A floor robot drags a wet cloth under its tail, and owners pull it off by hand to wash or replace it; 100,000 robots a year need one each. Measured from the robot's centre, x rearward, its water tank has a straight front edge at x 83 and a rim of 170 mm radius, inside a robot of 174 mm radius. The tank's lower edge is rounded by 3 mm, so its flat underside, 3 mm above the floor, starts at x 86.3 and ends at a radius of 166.7 mm. Three hook tapes, 20 x 122 mm and sunk into the tank, run crosswise at (97, ±62) and (135, 0), two wicks end 2.7 mm above the floor at (116, ±50), and the cloth bears about 4 N while it is pulled forward at 0.3 m/s.

The cloth fills the 3 mm between tank and floor, so it is cut from felt of that thickness. Felt soaks up water from the wicks and spreads it sideways. The wicks press 0.3 mm into it, which keeps the water path closed.

The outline follows the tank: a straight front edge at x 86.5 and an arc of 170.5 mm radius. It stands 0.5 mm beyond the tank's rim but stays inside the robot's. Its outer 3.8 mm lies under the tank's rounded edge, which does not press it to the floor, so the cloth wipes only weakly there. The front edge lies 0.5 mm ahead of the two front hook tapes, so they hold it where the floor tries to peel it back. The two front corners are rounded so that they do not curl.

The area is about 175 cm², of which the tank's flat underside backs about 160 cm², so 4 N gives a light, even pressure of about 0.25 kPa there. A flat sheet with one outline needs only a steel-rule die. Loop tapes to match the hooks are sewn on afterwards.

The model, in CadQuery:

```python
"""Mop cloth."""

import math

import cadquery as cq

TANK_R = 170
CLOTH_X = 86.5
CLOTH_T = 3

cloth_r = TANK_R + 0.5
corner_y = math.sqrt(cloth_r**2 - CLOTH_X**2)

result = (
    cq.Workplane("XY")
    .moveTo(CLOTH_X, -corner_y)
    .threePointArc((cloth_r, 0), (CLOTH_X, corner_y))
    .close()
    .extrude(CLOTH_T)
    .edges("|Z")
    .fillet(8.5)
)
```
